Four standoffs hold a hobby servo behind the base plate of a claw, 40,000 pieces a year. Counting from the back of the plate, the front of the servo's plastic ear lies at 10.5 mm; the ear is 2.5 mm thick and has a 4.4 mm hole. An M3 screw enters 6 mm deep from the plate's side, and an M3 × 6 screw with a 6.9 mm flange comes from behind the ear. The servo must not creep sideways in its oversize holes, because its shaft carries a gear: at stall the gear pushes with 78 N and the torque adds 11 N at each standoff. Assume that only two of the four carry the gear's push. The claw works in dry rooms.

A screw alone would leave the servo free to shift in its 4.4 mm holes. Each standoff therefore ends in a 4.3 mm pilot that fills the hole with 0.05 mm of play all round. The pilot is 2.4 mm long, 0.1 mm less than the ear, so the rear screw's flange clamps the plastic and not the pilot.

The body is 10.5 mm of hexagon bar, 6 mm across flats, in aluminium 6061-T6. The flats take a spanner, and the shoulder still has 0.8 mm of land around the ear's hole.

With two pieces carrying the push, each sees 78 / 2 + 11 = 50 N. It acts at the middle of the pilot, 11.7 mm from the foot, and gives 50 × 11.7 / 19.9 = 29 MPa there, counting only a 6 mm round with a 3 mm bore.

One M3 thread runs right through. The screws enter 6 and 5.9 mm of its 12.9 mm, so their tips stay 1 mm apart. Pilot, shoulder and thread are turned from the bar in one chucking to run true. The foot is chamfered and parted off square in that same chucking, since the piece stands on it: 0.5° out of square would lean the pilot by 0.1 mm, twice its play.

The model, in OpenSCAD:

```openscad
// Servo standoff. Hexagon bar, tapped M3 right through; z = 0 stands on the base, and the pilot enters the servo's ear

$fn = 96;

SERVO_EAR_T = 2.5;
SERVO_EAR_HOLE = 4.4;
SERVO_STANDOFF = 10.5;
SERVO_STANDOFF_AF = 6;
PILOT_D = SERVO_EAR_HOLE - 0.1;
PILOT_L = SERVO_EAR_T - 0.1;  // the screw's flange clamps the ear
LEAD_IN = 0.3;
M3 = 3;
// of the width across flats: the diameter at which a hexagon's end chamfer starts, and its size
HEX_TURNED = 1.18;
HEX_CHAMFER = 0.08;
eps = 0.01;

// A hexagon with turned ends, standing on z = 0.
module hexagon(flats, height) {
    r = HEX_TURNED * flats / 2;
    c = HEX_CHAMFER * flats;
    intersection() {
        hull() {
            cylinder(h = height, r = r - c);
            translate([0, 0, c])
                cylinder(h = height - 2 * c, r = r);
        }
        translate([0, 0, -eps])
            cylinder(h = height + 2 * eps, r = flats / 2 / cos(30), $fn = 6);
    }
}

// A round bar with a chamfered top, standing on z = 0.
module pilot(d, height) {
    hull() {
        cylinder(h = height - LEAD_IN, d = d);
        cylinder(h = height, d = d - 2 * LEAD_IN);
    }
}

difference() {
    union() {
        hexagon(SERVO_STANDOFF_AF, SERVO_STANDOFF);
        pilot(PILOT_D, SERVO_STANDOFF + PILOT_L);
    }
    translate([0, 0, -eps])
        cylinder(h = SERVO_STANDOFF + PILOT_L + 2 * eps, d = M3);
}
```
